A rover's side bogie has two legs that slope down from a pivot hub to a wheel each. Two of these parts, one on each face of the legs, join legs and hub.
- Datum: the pivot's axis. The hub has a 42 mm spigot on each face, with a 48 mm shoulder level with the legs' faces.
- Legs: aluminium tube, 50 mm deep and 25 mm thick, 24.06° below horizontal to each side, starting 30 mm from the axis. M6 bolts cross them at 50 and 100 mm.
- Load: 270 N upward at each wheel, 280 mm from the axis and 162 mm outboard of the legs' middle plane.
- The frame lies 32 mm above the axis. Rubber stops meet the legs' top edges 52 to 78 mm out, and must touch nothing else.
- Sand and stones. Four are needed a year.

Bolted plates let a bent leg be changed, which a welded knee wouldn't. I laser cut them from 4 mm 6061 and powder coat them with the bore masked, as 0.06 to 0.1 mm of powder on its wall would use up most or all of its 0.2 mm of play.

A 42.2 mm bore fits the spigot, and 6.6 mm holes lie on the legs' centre lines. The outline has a 27 mm radius round the hub, under the frame's 32 mm, and narrows to 18 mm at the outer bolts. So beyond the first bolt it stays below the leg's top edge, and the stops meet the leg alone.

Bending is worst at the hub, where the legs don't reach. A wheel makes 270 × 0.28 = 76 Nm, 38 Nm a plate. Below the bore I leave 21 mm of metal and blend it with a 100 mm radius; above it are 6 mm. That section sees about 30 MPa. The wheel's overhang twists the joint with 44 Nm, which the plates take as opposite forces of 1.5 kN, 29 mm apart. These enter mainly at the inner bolts, 46 mm to each side of the axis, so they add 1.5 × 46 = 69 Nm a plate, or about 53 MPa: some 83 MPa in all. 6061 yields near 240 MPa.

CAD program (build123d, mm):

```python
"""Joint plate."""

import math
from build123d import *

WHEEL_R = 150
FRONT_AXLE = -560
MIDDLE_AXLE = 0
LEG_BOLTS = (50, 100)
JOINT_T = 4
PIVOT_X, PIVOT_Z = (FRONT_AXLE + MIDDLE_AXLE) / 2, 275
LEG_SLOPE = math.degrees(math.atan2(PIVOT_Z - WHEEL_R, MIDDLE_AXLE - PIVOT_X))
BOGIE_SPIGOT = 42
CLEAR = {3: 3.4, 4: 4.5, 5: 5.5, 6: 6.6}
UP = (0, 0, 1)
BOTTOM = (Align.CENTER, Align.CENTER, Align.MIN)


def sin(a):
    return math.sin(math.radians(a))


def cos(a):
    return math.cos(math.radians(a))


def polar(r, a):
    return r * cos(a), r * sin(a)


def facing(at, way):
    """The place at a point whose Z looks that way."""
    return Plane(origin=at, z_dir=way).location


def rod(d, at, along, length, mode=Mode.ADD):
    with Locations(facing(at, along)):
        Cylinder(d / 2, length, align=BOTTOM, mode=mode)


def belt(*circles):
    """The face inside a band laid anticlockwise round (x, y, radius): no radius is a corner, a negative one a hollow."""
    circles = [(Vector(c[:2]), c[2] if len(c) > 2 else 0) for c in circles]
    pairs = list(zip(circles, circles[1:] + circles[:1]))
    normals = [math.degrees(math.atan2((b - a).Y, (b - a).X) - math.acos((ra - rb) / (b - a).length)) for (a, ra), (b, rb) in pairs]
    edges = []
    for ((a, ra), (b, rb)), come, go in zip(pairs, normals[-1:] + normals[:-1], normals):
        turn = (go - come) % 360 if ra > 0 else -((come - go) % 360)
        if ra and 0.01 < abs(turn) < 359.99:
            edges.append(Edge.make_three_point_arc(*(a + Vector(polar(ra, come + turn * k)) for k in (0, 0.5, 1))))
        edges.append(Edge.make_line(a + Vector(polar(ra, go)), b + Vector(polar(rb, go))))
    return Face(Wire(edges))


def plate(face, t, z=0, mode=Mode.ADD):
    extrude(Pos(0, 0, z) * face, t, dir=UP, mode=mode)


def cut_holes(d, places, t):
    """Round holes through a plate, cut with its outline."""
    for x, y in places:
        rod(d, (x, y, 0), UP, t, Mode.SUBTRACT)


slope = LEG_SLOPE

ends = [polar(LEG_BOLTS[1], a) for a in (180 + slope, -slope)]
with BuildPart() as p:
    plate(belt((0, 0, 27), (*ends[0], 18), (0, -42 - 100, -100) if slope > 20 else (0, -31 - 100, -100), (*ends[1], 18)), JOINT_T)
    cut_holes(BOGIE_SPIGOT + 0.2, [(0, 0)], JOINT_T)
    cut_holes(CLEAR[6], [polar(r, a) for r in LEG_BOLTS for a in (180 + slope, -slope)], JOINT_T)

result = p.part
```
